- Joins a plastic gear below to a rotor hub above, through two bushings, in a toy quadcopter.
- Datum: underside of the gear's boss at z = 0, z up along the axis. Sizes in mm.
- Gear: bore 1.98, z 0 to 2.48. It goes on first and must not slip or drop.
- Bushings: bore 2.0, at z 2.5 to 5.5 and 9.1 to 12.1. The shaft enters from below with the gear on.
- Hub: bore 1.48, 3.65 deep, pressed on from above. Its lower face must stop at z 12.2, which sets the end play.
- Below the gear there is 0.9 of room.
- Speed up to 7,400 rpm; torque up to 6 N mm; lift 0.42 N, pulling the shaft upward.
- Oiled bushings, no other lubrication.
- 2,000,000 a year.

At two million a year, a small stepped pin with a head is cold-headed from wire, and only the journal and its shoulder are ground. Stainless steel needs no plating that could wear in the bushings.

The steps follow the order of assembly. The top is 1.57 mm, the journal 1.95 mm and the gear seat 2.07 mm. The top and the journal therefore pass the gear's bore, and both pass the bushings freely.

The seats for gear and hub are knurled and bite 0.09 mm into their bores, which carries the torque without glue. A 3 mm head, 0.6 mm thick, stops the gear and carries the lift into it. It leaves 0.3 mm of room below in flight, and 0.2 mm at rest.

The hub is pressed down until it meets the journal's shoulder at z 12.2. That leaves 0.12 mm of end play, provided that the press stops when its force jumps there. The shoulder bears on only 1.05 mm² of the ABS hub, which yields at about 40 MPa, so some 42 N on top of the force that moves the hub would start to sink the shoulder into it and take up the play. A chamfer on the tip starts the hub.

At 7,400 rpm the journal slides at 0.76 m/s.

The part in CadQuery (millimetres):

```python
"""Rotor shaft. Stepped, so that the hub's knurl passes gear and bushings freely. The gear stops on the head and the hub on the shoulder, which sets the end play. The brief's datum, the underside of the gear's boss, lies at z = 2.1 here"""

import cadquery as cq

LEAD_IN = 0.3
GEAR_Z = 2.1
SHAFT_D, SHAFT_TOP, SHAFT_HEAD_D, SHAFT_HEAD_H = 1.95, 17.7, 3, 0.6
GEAR_SEAT_D = 2
HUB_SEAT_D = 1.5
KNURL_RISE = 0.07
BUSH_FLANGE_H = 0.5
TUBE_Z0 = 5.1
TUBE_Z1 = 13.7
OIL_FILM, END_PLAY = 0.02, 0.1  # the rotor stands as in flight, lifted against its lower bushing
JOURNAL = (TUBE_Z0 - BUSH_FLANGE_H - OIL_FILM, TUBE_Z1 + BUSH_FLANGE_H + END_PLAY)  # from the gear's boss to the shoulder that the hub is pressed on

shaft = (  # the knurls are drawn as plain bands at their crests
    cq.Workplane("XY", origin=(0, 0, GEAR_Z - SHAFT_HEAD_H))
    .circle(SHAFT_HEAD_D / 2)
    .extrude(SHAFT_HEAD_H)
    .faces(">Z")
    .workplane()
    .circle((GEAR_SEAT_D + KNURL_RISE) / 2)
    .extrude(JOURNAL[0] - LEAD_IN - GEAR_Z)
    .faces(">Z")
    .workplane()
    .circle(SHAFT_D / 2)
    .extrude(JOURNAL[1] - JOURNAL[0] + LEAD_IN)
    .faces(">Z")
    .workplane()
    .circle((HUB_SEAT_D + KNURL_RISE) / 2)
    .extrude(SHAFT_TOP - JOURNAL[1])
    .faces(">Z")
    .edges()
    .chamfer(LEAD_IN)
)

result = shaft
```
